Behind the wall of a rice feeder, a second plate carries gear motors and the rear bearings of four roller shafts. Four pillars hold that plate off the wall, and the bearings in both plates must line up.

- Clear distance between the plates: 50 mm.
- The wall is 15 mm thick, the rear plate 12 mm. Each has a bore 10 mm in diameter and 5 mm deep facing every pillar, made in the same set-up as its bearing seats.
- M6 × 20 screws come through both plates from outside, on the pillar's axis.
- Sideways load is about 40 N on each pillar, from motor weight and torque.
- Damp air may reach the space.
- Yearly need: 240.

Screws in clearance holes would let the rear plate shift, so the pillar itself has to locate it. Each end has a spigot of 9.97 mm, which fits the 10 mm bore closely and carries the bearing line from one plate to the other. The spigots are 4.5 mm long in bores 5 mm deep: they never touch bottom, and the shoulders set the distance.

Those shoulders are 50 mm apart on a 16 mm body, wide enough to stand square around the spigot. Under 40 N, with both ends clamped, the body sees only 2 to 3 N/mm².

Each end is tapped M6, 15 mm deep from the spigot's face. The screws reach in 9.5 mm at the wall and 12.5 mm at the thinner plate. The part is turned from 304 bar, which needs no coating on its fits.

The model, in CadQuery:

```python
"""Gear pillar."""

import cadquery as cq

WALL_Y = 420
WALL_T = 15
WALL_BACK = WALL_Y + WALL_T
GEAR_PLATE_Y = 485
PILLAR_PILOT = 10
PILOT_L = 4.5
PITCH = {3: 0.5, 4: 0.7, 5: 0.8, 6: 1, 8: 1.25, 10: 1.5, 12: 1.75, 14: 2, 16: 2}
SLIP = 0.03
LEAD = 0.5  # the lead-in chamfer of seats and shaft ends


def blind_thread(d, z, depth):
    """A tapped hole that goes down from z, with the drill's run-out and point."""
    core, floor = round(d - PITCH[d], 1), z - depth - 2 * PITCH[d]
    return (
        cq.Workplane("XZ")
        .polyline([
            (0, z),
            (d / 2, z),
            (d / 2, z - depth),
            (core / 2, z - depth),
            (core / 2, floor),
            (0, floor - 0.3 * core),
        ])
        .close()
        .revolve(360, (0, 0, 0), (0, 1, 0))
    )


GEAR_BAY = GEAR_PLATE_Y - WALL_BACK
d = 16
length = GEAR_BAY
pilot = PILLAR_PILOT - SLIP
pilot_l = PILOT_L
thread = 6
depth = 15

end = length + pilot_l
pilots = (
    cq.Workplane("XY", origin=(0, 0, -pilot_l))
    .circle(pilot / 2)
    .extrude(end + pilot_l)
    .edges("%CIRCLE")
    .chamfer(LEAD)
)
result = (
    cq.Workplane("XY")
    .circle(d / 2)
    .extrude(length)
    .edges("%CIRCLE")
    .chamfer(0.3)
    .union(pilots)
    .cut(blind_thread(thread, end, depth))
    .cut(blind_thread(thread, pilot_l, depth).rotate((0, 0, 0), (1, 0, 0), 180))
)
```
